- Function: the standing face beside an open impeller in a flood pump. Grit wears it, so it must be cheap to replace.
- Datum: the flange face of the suction chamber, on which it sits.
- The vane tips run 47 mm from the datum. The gap to them should be about 1 mm, since two rubber gaskets in the stack settle.
- It enters the casing's 290 mm bore. The chamber's opening is 200 mm wide and must not be narrowed.
- The chamber offers four M8 threads, 13 mm deep, on a 255 mm circle.
- Water at up to 2.5 bar, with solids of 25 mm.
- 60 a year, and spares.

A plain ring fills the space: 200 mm inside to carry on the chamber's opening, and 289.8 outside for 0.1 mm of play all round. It is 46 mm thick, which leaves the 1 mm gap.

Cast iron stands grit well and comes as hollow bar, so the ring needs no pattern. It is turned, drilled and counterbored.

The screws go in from the impeller's side. Their counterbores are 18 mm deep and the heads 8 high, so the face can lose 10 mm before it reaches a head. That leaves 28 mm under the heads, and M8 × 40 screws engage 12 of the 13 mm of thread. A 3 mm chamfer at the bore leads the water into the vanes.

CAD program (CadQuery, mm):

```python
"""Wear plate. z = 0 is the face beside the impeller; the face at z = WEAR_T sits on the suction chamber's flange, the datum."""

import cadquery as cq

CLEAR = {4: 4.5, 6: 6.6, 8: 9, 10: 11, 12: 13.5, 16: 17.5, 20: 22}
GASKET_T = 2

CASING_X = 650
PAD_Z = 144
CASING_BORE = 290
WEAR_X = 750
CHAMBER_X = CASING_X + PAD_Z + GASKET_T
WEAR_T = CHAMBER_X - WEAR_X
WEAR_SCREWS, WEAR_PCD = 4, 255
WEAR_COUNTERBORE = 18
WEAR_BORE = 200

wear = (
    cq.Workplane("XY")
    .circle((CASING_BORE - 0.2) / 2)
    .circle(WEAR_BORE / 2)
    .extrude(WEAR_T)
    .faces(">Z").edges().chamfer(1)
    .faces("<Z").edges(cq.selectors.RadiusNthSelector(1)).chamfer(1)
    .faces("<Z").edges(cq.selectors.RadiusNthSelector(0)).chamfer(3)
)

# The screws straddle the axes; their heads sink into the impeller side.
wear = (
    wear.faces("<Z")
    .workplane(origin=(0, 0, 0))
    .polarArray(WEAR_PCD / 2, 180 / WEAR_SCREWS, 360, WEAR_SCREWS)
    .cboreHole(CLEAR[8], 15, WEAR_COUNTERBORE)
)

result = wear
```
